Children should see a character at once, so this solar robot gets a face with eyes and a grin. It plugs onto the front of the tilting head, or onto the body in another build.
- Sockets: two open channels 3.0 mm wide, 25.8 mm apart, at least 4.23 mm deep, the same in both places.
- The solar cells start 4.3 mm behind the mounting plane, level with the sockets. Light at 60° or steeper to the panel must reach them all.
- The head's axis lies 25 mm behind the mounting plane and 11.5 mm below the sockets. It tips 26.5° forward, and the body's front is 8.5 mm behind the mounting plane when level.
- Pushed on and pulled off by hand, many times, at 50 N or less.
- 100,000 a year, with no painting.

Without paint, the expression has to come from relief, and injection moulding gives that for nothing extra. ABS takes repeated plugging.

The plate is 31 x 24 mm. Its top stands 6.1 mm above the sockets; beyond 4.3 x tan 60° = 7.4 it would shade the first cells at 60°. The rest hangs below, and with the head fully forward the chin still clears the body by about 3 mm.

It is a shell 3 mm deep with a 1.5 mm front and a 1.2 mm rim. Each eye is a low dome in a sunk ring, with a 3.1 mm hole as its pupil, so the dark comes from depth. The domes are hollowed behind to avoid thick spots. Each hollow would run 0.6 mm in front of the shoulder of the peg beside it if the shoulder started at the hollow's mouth, 1.5 mm forward of the mounting plane. This would leave an undercut up to 0.4 mm deep and lock the part on a mould that opens straight. So each shoulder starts 2.0 mm forward, which fills the pocket. A raised grin with six bars finishes it.

Two plain pegs, 3.08 mm across and 4.2 long, are 0.08 tight in the channels. The channel walls spring and the pegs are not shaved, so the fit lasts. In the body the pegs stop only 0.03 mm short of the channels' ends, so they must not be made longer.

The part in build123d (millimetres):

```python
"""Face."""

from functools import cache
from math import copysign, radians, tan
from build123d import *

WALL = 1.5
LEAD = 0.3
DRAFT, STEEP = 0.6, 2.0  # on pins and ribs; on low rings and rims
CHANNEL_PUSH = 0.08
PEG_D = 3.0
RIM_WALL = 1.2
RIVET_D = 1.3
SOCKET_Z = 12.9
FACE_W, FACE_H, FACE_T, FACE_R, FACE_TOP, FACE_PEG_L = 31.0, 24.0, 3.0, 1.8, 6.1, 4.2
EYE_PITCH, EYE_RING_D, EYE_SUNK, DOME_D, DOME_R, EYE_RISE, PUPIL_D = 16.5, 10.3, 0.5, 9.4, 8.0, 1.2, 3.1
IRIS_D, IRIS_RISE, PUPIL_BEVEL = 7.2, 0.7, 0.4
DOME_HOLLOW, PEG_COLLAR_D = (1.6, 1.1), 4.2  # width and depth behind each eye; the shoulder of each peg
PEG_COLLAR_SUNK = 0.5  # the shoulder's root lies so deep in the front, and fills the hollow's edge, which would be an undercut
GRIN_TOP, GRIN_H, GRIN_W, CHIN_W, GRIN_RISE, GRIN_LIP = -7.7, 7.6, 29.4, 20.6, 0.8, 0.9
BARS, BAR_PITCH, BAR_W, FACE_RIVETS = 6, 3.1, 0.8, (28.0, 21.0)


def turned(*outline):
    """The solid that an outline of (radius, z) sweeps about Z."""
    with BuildPart() as body:
        with BuildSketch(Plane.XZ):
            Polygon(*outline, align=None)
        revolve(axis=Axis.Z)
    return body.part


def flank(d, start, end, draft, land):
    """(radius, z) along a pin or hole: parallel over the land that grips, then drafted."""
    way, length = copysign(1, end - start), abs(end - start)
    land = min(land, length)
    bend = [(d / 2, start + way * land)] if 0 < land < length else []
    return way, [(d / 2, start), *bend, (d / 2 - (length - land) * tan(radians(draft)), end)]


def pin(d, root, tip, draft=DRAFT, lead=LEAD, land=0.0):
    """A post along Z, d across at its root, with a lead-in at its tip."""
    way, (*side, (r, _)) = flank(d, root, tip, draft, land)
    end = [(r, tip - way * lead), (r - lead, tip)] if lead else [(r, tip)]
    return turned((0, root), *side, *end, (0, tip))


def bore(d, mouth, floor, draft=0.0, lead=LEAD, land=0.0):
    """A cored hole along Z, d across at its mouth, with a lead-in there."""
    way, (first, *side) = flank(d, mouth, floor, draft, land)
    start = [(d / 2 + lead, mouth), (d / 2, mouth + way * lead)] if lead else [first]
    return turned((0, mouth), *start, *side, (0, floor))


def rib(length, width, root, tip, draft=DRAFT):
    """A drafted block along Z, length by width at its root."""
    less = 2 * abs(tip - root) * tan(radians(draft))
    with BuildPart() as block:
        with Locations(Location((0, 0, (root + tip) / 2), (90 if tip > root else -90, 0, 0))):
            Wedge(length, abs(tip - root), width, less / 2, less / 2, length - less / 2, width - less / 2)
    return block.part


def rivet(z, way=1):
    """A mock rivet head on the face at z."""
    with BuildPart() as head:
        with BuildSketch(Plane.XZ):
            with BuildLine():
                Polyline((0, z + way * RIVET_D / 3), (0, z), (RIVET_D / 2, z))
                TangentArc((0, z + way * RIVET_D / 3), (RIVET_D / 2, z), tangent=(1, 0))
            make_face()
        revolve(axis=Axis.Z)
    return head.part


@cache
def make_face_plate():
    middle, back = FACE_TOP - FACE_H / 2, FACE_T - WALL
    with BuildPart() as face:
        with BuildSketch():
            with Locations((0, middle)):
                RectangleRounded(FACE_W, FACE_H, FACE_R)
        extrude(amount=FACE_T)
        fillet(face.edges().group_by(Axis.Z)[-1], 0.35)
        with BuildSketch():
            with Locations((0, middle)):
                RectangleRounded(FACE_W - 2 * RIM_WALL, FACE_H - 2 * RIM_WALL, FACE_R - RIM_WALL)
        extrude(amount=back, mode=Mode.SUBTRACT)

        # Each eye is a low dome on a cone in a sunk ring, with a bevelled hole for its pupil
        foot, pupil, sunk = DOME_D / 2, PUPIL_D / 2, FACE_T - EYE_SUNK
        with BuildPart(mode=Mode.PRIVATE) as dome:
            with BuildSketch(Plane.XZ):
                with BuildLine():
                    Polyline((pupil, FACE_T + EYE_RISE), (0, FACE_T + EYE_RISE), (0, sunk), (foot, sunk), (IRIS_D / 2, FACE_T + IRIS_RISE))
                    RadiusArc((pupil, FACE_T + EYE_RISE), (IRIS_D / 2, FACE_T + IRIS_RISE), DOME_R)
                make_face()
            revolve(axis=Axis.Z)
        with Locations((EYE_PITCH / 2, 0), (-EYE_PITCH / 2, 0)):
            add(bore(EYE_RING_D, FACE_T, sunk, lead=0.15), mode=Mode.SUBTRACT)
            add(dome.part)
            add(turned((0, back), (pupil + DOME_HOLLOW[0], back), (pupil, back + DOME_HOLLOW[1]), (pupil, FACE_T + EYE_RISE), (0, FACE_T + EYE_RISE)), mode=Mode.SUBTRACT)
            add(pin(PUPIL_D + 2 * PUPIL_BEVEL, FACE_T + EYE_RISE, FACE_T + IRIS_RISE, draft=45, lead=0), mode=Mode.SUBTRACT)

        # The grin and its bars
        chin = GRIN_TOP - GRIN_H
        with BuildSketch(Plane.XY.offset(FACE_T)) as grin:
            Polygon((-GRIN_W / 2, GRIN_TOP), (-CHIN_W / 2, chin), (CHIN_W / 2, chin), (GRIN_W / 2, GRIN_TOP), align=None)
            mouth = offset(amount=-GRIN_LIP, kind=Kind.INTERSECTION, mode=Mode.PRIVATE)
            fillet(grin.vertices(), GRIN_LIP)
            add(mouth, mode=Mode.SUBTRACT)
        extrude(amount=GRIN_RISE)
        with Locations((0, GRIN_TOP - GRIN_H / 2)), GridLocations(BAR_PITCH, 0, BARS, 1):
            add(rib(BAR_W, GRIN_H - 1, FACE_T, FACE_T + GRIN_RISE - 0.1, draft=5))
        with Locations((0, middle)), GridLocations(*FACE_RIVETS, 2, 2):
            add(rivet(FACE_T))
        with Locations((SOCKET_Z, 0), (-SOCKET_Z, 0)):
            add(pin(PEG_COLLAR_D, back + PEG_COLLAR_SUNK, 0, STEEP, lead=0))
            add(pin(PEG_D + CHANNEL_PUSH, 0, -FACE_PEG_L, draft=0))
    return face.part


result = make_face_plate()
```
